At the end wall of a survey trolley, this piece carries a 0.4 kg prism unit from one side and lets it tilt from 3° down to 18° up, without play and with a drag that can be set. Taking a 3 mm dowel in the wall as datum, M3 fixing screws lie 7.5 mm above and below it, and the tilt axis runs horizontally across the rail at its height, 32 mm out from the wall. The unit's flat flank lies 6 mm outboard of the dowel, with its back 6 mm behind the axis; a round boss behind it comes to 6.5 mm inboard of the dowel. The pivot is a screw with an 8 mm shoulder 4.5 mm long and a head of 11 × 1.5 mm, put in from outside. Twenty a year, outdoors.

The unit needs room to swing, so the bracket is an L: a foot on the wall, 18 mm wide and 21 mm long, and an ear about 6 mm thick that passes outside the flank, 43 mm out in all. At 18° up the unit's back comes within about 0.6 mm of the foot, which fixes the 21 mm.

The pivot hole is 8 mm, with a recess for the head that leaves 4.4 mm of ear under it. The 4.5 mm shoulder therefore floats by 0.1 mm and never binds.

A 1.5 mm slit runs from the hole up through the top edge. An M3 screw from the front end draws it shut, which takes out play and sets the drag. Its clearance hole leaves only 1.3 mm of metal on each side, so I choose 7075-T6. The bracket is milled from bar and slit last.

The model, in FreeCAD:

```python
"""Front bracket.

x starts at its outer face, 12 mm outboard of the dowel, y at the wall, z at the tilt axis; the ear reaches out along -y.
"""

import FreeCAD as App
import Part
from FreeCAD import Vector
from math import cos, radians, tan

UP = Vector(0, 0, 1)
NEAR = Vector(1, 0, 0)
AFT = Vector(0, 1, 0)
FORE = Vector(0, -1, 0)
BOTH = (1, -1)
PITCH = {2: 0.4, 3: 0.5, 4: 0.7, 5: 0.8, 6: 1.0, 10: 1.5}
CLEARANCE = {2: 2.4, 3: 3.4, 4: 4.5, 5: 5.5}
HEAD = {2: 3.8, 3: 5.5}
POINT = 140  # drill point angle
LEAD_IN = 0.4
BOX_L = 580
WALL_T = 10
WALL_Y = BOX_L / 2 + WALL_T
PRISM_X = 17
TILT_Y = 332
HOLDER_R = 36.5
TILT_FLOAT = 0.05
SHOULDER_D = 8
SHOULDER_HEAD = (11, 1.5)
BRACKET_X, BRACKET_H, BRACKET_L = (41.5, 59.5), 25, 43
EAR_T, SLIT_W, SLIT_ANGLE, CLAMP_Z = BRACKET_X[1] - PRISM_X - HOLDER_R - TILT_FLOAT, 1.5, 35, 8.5
BRACKET_SCREW_X, BRACKET_SCREW_Z, BRACKET_SCREW_SEAT = 47.5, 7.5, 9
SHOULDER = 21  # of the bracket, clear of the holder's back at any tilt


def at(point, way):
    """The place of a screw or hole: its z axis points out of the work."""
    return App.Placement(point, App.Rotation(UP, way))


def half_section(steps):
    """Half the section of a round piece about z, from (diameter, z) corners."""
    points = [Vector(d / 2, 0, z) for d, z in steps]
    return Part.Face(Part.makePolygon(points + points[:1]))


def holes(shape, steps, way, points):
    """Cuts a hole of (diameter, depth) steps at each point of the face that looks along way."""
    section = half_section([(0, 0), *[(d, -depth) for d, depth in steps], *([(0, -steps[-1][1])] if steps[-1][0] else [])])
    cutter = section.revolve(Vector(0, 0, 0), UP, 360)
    return shape.cut([cutter.transformed(at(point, way).toMatrix()) for point in points])


def drill_point(d, depth):
    return [(d, depth), (0, depth + d / 2 / tan(radians(POINT / 2)))]


def plain(d, depth):
    return [(d, 0), (d, depth)]


def tapped(m, depth):
    core = m - PITCH[m]
    return [(m, 0), (m, depth), (core, depth), *drill_point(core, depth + 3 * PITCH[m])]


def seat(d, depth):
    return [(d + 2 * LEAD_IN, 0), (d, LEAD_IN), (d, depth)]


def blind_seat(d, depth):
    core = round(d) - 0.2
    return [*seat(d, depth), (core, depth), *drill_point(core, depth + 0.7)]


def counterbored(m, head_depth, depth):
    return [(HEAD[m] + 0.5, 0), (HEAD[m] + 0.5, head_depth), (CLEARANCE[m], head_depth), (CLEARANCE[m], depth)]


BRACKET_W = BRACKET_X[1] - BRACKET_X[0]
PIVOT_OUT = TILT_Y - WALL_Y
TILT_RECESS = (SHOULDER_HEAD[0] + 0.5, SHOULDER_HEAD[1] + TILT_FLOAT)  # the pivot's head lies flush in it, and keeps the prism on
SLIT_AT_CLAMP = PIVOT_OUT - CLAMP_Z * tan(radians(SLIT_ANGLE))


def bracket_outline():
    block = Part.makeBox(BRACKET_W, BRACKET_L, BRACKET_H, Vector(-BRACKET_W, -BRACKET_L, -BRACKET_H / 2))
    return block.makeFillet(1, [e for e in block.Edges if e.BoundBox.XLength > BRACKET_W / 2])


def bracket_step():
    return Part.makeBox(BRACKET_W, BRACKET_L + 8 - SHOULDER, BRACKET_H + 16, Vector(-EAR_T - BRACKET_W, -BRACKET_L - 8, -BRACKET_H / 2 - 8))


def slit():
    """From the pivot up and out through the top of the ear."""
    length = BRACKET_H * 0.6 / cos(radians(SLIT_ANGLE))
    cutter = Part.makeBox(EAR_T, SLIT_W, length, Vector(-EAR_T, -SLIT_W / 2, 0))
    cutter.rotate(Vector(0, 0, 0), Vector(1, 0, 0), -SLIT_ANGLE)
    cutter.translate(Vector(0, -PIVOT_OUT, 0))
    return cutter


screw_x = BRACKET_SCREW_X - BRACKET_X[1]
bracket = bracket_outline().cut(bracket_step())
bracket = holes(bracket, [*plain(*TILT_RECESS), *[(d, TILT_RECESS[1] + depth) for d, depth in seat(SHOULDER_D, EAR_T - TILT_RECESS[1])]], NEAR, [Vector(0, -PIVOT_OUT, 0)])
bracket = bracket.cut(slit())
bracket = holes(bracket, counterbored(3, SHOULDER - BRACKET_SCREW_SEAT, SHOULDER), FORE, [Vector(screw_x, -SHOULDER, s * BRACKET_SCREW_Z) for s in BOTH])
bracket = holes(bracket, blind_seat(3, 5.5), AFT, [Vector(screw_x, 0, 0)])
bracket = holes(bracket, [*plain(CLEARANCE[3], BRACKET_L - SLIT_AT_CLAMP), (3, BRACKET_L - SLIT_AT_CLAMP), *tapped(3, 26)[1:]], FORE, [Vector(-EAR_T / 2, -BRACKET_L, CLAMP_Z)])

result = bracket
Part.show(result)
```
